A two-legged solar toy walks by moving each leg on two crank pins. This is the right leg; two rods that reach under the body plug into its foot. Heights are from the floor, fore-and-aft distances from the line through the crank pins.

- Crank pins: 3.6 mm diameter, at 19.0 and 38.4 mm height, entering from the inner side. Between collar and barbs they leave 3.7 mm for the leg.
- Foot rods: hexagonal pegs, 3.2 mm across flats and 3.8 mm long, at 15.5 mm ahead and behind, 3.2 mm above the floor. They are pushed in from the inner side.
- Both pins circle with a 6 mm radius, and the leg stays upright.
- The whole robot stands on this leg at times: 0.5 N, acting 26 mm inboard of the leg's inner face.
- Children fit and remove it by hand, at most 40 N a joint.
- 100,000 a year, for dry use.

The leg is a flat link with a long foot, moulded in ABS for stiffness. Its inner face is flat, so the mould parts there and core pins form all four holes from that side.

The upright is 3.5 mm thick, which leaves 0.1 mm of play on each side between collar and barbs. It is 6.4 mm wide, so 1.3 mm stands on each side of the 3.8 mm pin holes. The weight acts 26 mm inboard and bends the leg with 13 N·mm. At a pin hole the section modulus is 2.6 × 3.5² / 6 = 5.3 mm³, so the stress is about 2.5 MPa.

The foot is 4 mm thick, so the rods' 3.8 mm pegs don't stick out. A round recess in the outer face surrounds each peg's end. Each hexagonal hole has 0.1 mm of play and three ribs that grip, so the rods push in by hand but can't turn.

The sole has a shallow ribbed recess, and the outer face has small mock rivets.

CAD program (FreeCAD, mm):

```python
"""Right leg. X is forward, Y up and Z outward; the inner face lies on z = 0, with the origin midway between the rod holes, 3.2 above the floor."""

import FreeCAD as App
import Part
from FreeCAD import Vector
from math import acos, atan2, cos, degrees, hypot, radians, sin, sqrt, tan

DRAFT = 1
FIT = 0.1  # play of a push fit's wall, on the diameter
CRUSH = 0.15
RIB_ANGLE, RIB_LAND, RIB_RAMP, RIB_L = 60, 0.04, 15, 4  # slim ribs: 10 to 30 N seats or draws a piece, and the wall sees under 20 MPa
LEAD_IN = 0.3
PIN_HOLE = 3.8
LINK_W, LINK_T = 6.4, 3.5
SIDE_MODULE = 0.75
DRIVE_TEETH = 11
CRANK_TEETH = 15
SIDE_CENTRES = SIDE_MODULE * (DRIVE_TEETH + CRANK_TEETH) / 2
MESH_ANGLE = 180 * 12 / (DRIVE_TEETH + CRANK_TEETH)
CRANK_PITCH = 2 * SIDE_CENTRES * sin(radians(MESH_ANGLE))
FOOT_PITCH, FOOT_R, FOOT_CROWN, FOOT_T = 31, 3.2, 4.5, 4
LEG_LOW_HOLE = 15.8
TREAD_FROM, TREAD_TO, TREAD_DEPTH, TREAD_RIBS = -0.7, 8, 1.2, 9
ROD_HEX = 3.2


def polar(length, angle, start=(0, 0)):
    return (start[0] + length * cos(radians(angle)), start[1] + length * sin(radians(angle)))


def corner_radius(across_flats):
    return across_flats / sqrt(3)


def belt_outline(circles, z=0, inset=0):
    """Arcs and tangents round the circles (centre, radius), listed counter-clockwise."""
    circles = [(centre, r - inset) for centre, r in circles]
    ring = list(zip(circles, circles[1:] + circles[:1]))
    normals = [degrees(atan2(b[1] - a[1], b[0] - a[0]) - acos((ra - rb) / hypot(b[0] - a[0], b[1] - a[1]))) for (a, ra), (b, rb) in ring]
    edges = []
    for k, ((a, ra), (b, rb)) in enumerate(ring):
        sweep = (normals[k] - normals[k - 1]) % 360
        edges.append(Part.Arc(*(Vector(*polar(ra, normals[k - 1] + share * sweep, a), z) for share in (0, 0.5, 1))).toShape())
        edges.append(Part.LineSegment(Vector(*polar(ra, normals[k], a), z), Vector(*polar(rb, normals[k], b), z)).toShape())
    return Part.Wire(edges)


def belt(circles, height, taper=DRAFT):
    """A drafted plate round the circles, with a chamfer round its upper face."""
    inset = height * tan(radians(taper))
    plate = Part.makeLoft([belt_outline(circles), belt_outline(circles, height, inset)], True, True)
    return plate.makeChamfer(LEAD_IN, [e for e in plate.Edges if e.CenterOfMass.z > height - 0.01])


def hexagon_outline(across_flats, z=0):
    return Part.makePolygon([Vector(*polar(corner_radius(across_flats), 60 * k), z) for k in (0, 1, 2, 3, 4, 5, 0)])


def socket(at, d, depth, hexagon=False, lead_in=LEAD_IN):
    """The room of a round or hexagonal hole that goes up from z = 0, with a lead-in at its mouth."""
    mouth, deep = d + 2 * lead_in, 1.5 * lead_in
    if hexagon:
        hole = Part.Face(hexagon_outline(d)).extrude(Vector(0, 0, depth))
        lead = Part.makeLoft([hexagon_outline(mouth), hexagon_outline(mouth - 2 * deep, deep)], True, True)
    else:
        hole = Part.makeCylinder(d / 2, depth)
        lead = Part.makeCone(mouth / 2, mouth / 2 - deep, deep)
    return hole.fuse(lead).removeSplitter().translated(Vector(*at, 0))


def crush_ribs(at, d, start, end, angles, crush=CRUSH):
    """Ribs round a peg of the size d, between two heights; each begins with a ramp."""
    crest, height, flank = (d - crush) / 2, 0.25, tan(radians(RIB_ANGLE / 2))
    tip = Vector(crest - RIB_LAND / 2 / flank, 0, start)
    low, high = (Vector(crest + height, way * (RIB_LAND / 2 + height * flank), start) for way in (-1, 1))
    rib = Part.Face(Part.makePolygon([tip, low, high, tip])).extrude(Vector(0, 0, end - start))
    rib = rib.cut(Part.makeCylinder(crest, end + 1))
    rib = rib.cut(Part.makeCone(crest + 0.15, crest - 0.05, 0.2 / tan(radians(RIB_RAMP)), Vector(0, 0, start)))
    return [rib.rotated(Vector(0, 0, 0), Vector(0, 0, 1), angle).translated(Vector(*at, 0)) for angle in angles]


def push_socket(at, d, depth, hexagon=False, lead_in=LEAD_IN, crush=CRUSH):
    """The room for a peg of the size d: the wall has play; three straight ribs alone grip."""
    angles = [angle - 30 * hexagon for angle in (0, 120, 240)]
    room = socket(at, d + FIT, depth, hexagon, lead_in)
    return room.cut(crush_ribs(at, d, max(lead_in, depth - RIB_L), depth, angles, crush))


def inset_outline(points, z, inset):
    """The counter-clockwise polygon, drawn in by the inset, with arcs round its inward corners."""
    corners = [Vector(x, y, z) for x, y in points]
    runs = []
    for k, corner in enumerate(corners):
        before = (corner - corners[k - 1]).normalize()
        after = (corners[(k + 1) % len(corners)] - corner).normalize()
        n1, n2 = Vector(-before.y, before.x, 0), Vector(-after.y, after.x, 0)
        if before.cross(after).z < 0:
            middle = (n1 + n2).normalize()
            runs.append([corner + n * inset for n in (n1, middle, n2)])
        else:
            runs.append([corner + (n1 + n2) * (inset / (1 + n1.dot(n2)))])
    edges = []
    for run, following in zip(runs, runs[1:] + runs[:1]):
        if len(run) == 3:
            edges.append(Part.Arc(*run).toShape())
        edges.append(Part.LineSegment(run[-1], following[0]).toShape())
    return Part.Wire(edges)


def hanging(points, z, depth, taper=DRAFT):
    """A polygon drawn down from the height z with draft."""
    sharp = 0.001  # radius of the inward corners at the height z
    return Part.makeLoft([inset_outline(points, z - depth, depth * tan(radians(taper))), inset_outline(points, z, sharp)], True, True)


left = False

top = LEG_LOW_HOLE + CRANK_PITCH
ends = [(way * FOOT_PITCH / 2, 0) for way in (-1, 1)]
upright = belt([((0, 1), LINK_W / 2), ((0, top), LINK_W / 2)], LINK_T)
foot = belt([(ends[0], FOOT_R), (ends[1], FOOT_R), ((0, FOOT_CROWN - 3), 3)], FOOT_T)
part = foot.fuse(upright).removeSplitter()

# ribbed tread
pitch = (TREAD_TO - TREAD_FROM) / TREAD_RIBS
ribs = [(TREAD_FROM + k * pitch / 2, TREAD_DEPTH - FOOT_R - 0.3 * (k % 2)) for k in range(2 * TREAD_RIBS + 1)]
tread = [(TREAD_FROM, -FOOT_R - 1), (TREAD_TO, -FOOT_R - 1), *ribs[::-1]]
part = part.cut(hanging(tread, FOOT_T, FOOT_T))

for at in ((0, LEG_LOW_HOLE), (0, top)):
    part = part.cut(socket(at, PIN_HOLE, FOOT_T))
for at in ends:
    part = part.cut(push_socket(at, ROD_HEX, FOOT_T, hexagon=True))
    part = part.cut(Part.makeCylinder(2.2, 0.8, Vector(*at, FOOT_T - 0.8)))
for x in (-(FOOT_PITCH - 7) / 2, (FOOT_PITCH - 7) / 2):  # mock rivets
    for y in (-3.5 / 2, 3.5 / 2):
        part = part.cut(Part.makeCone(0.3, 0.55, 0.3, Vector(x, y, FOOT_T - 0.3)))
if left:
    part = part.mirror(Vector(0, 0, 0), Vector(0, 0, 1))

result = part.removeSplitter()
Part.show(result)
```
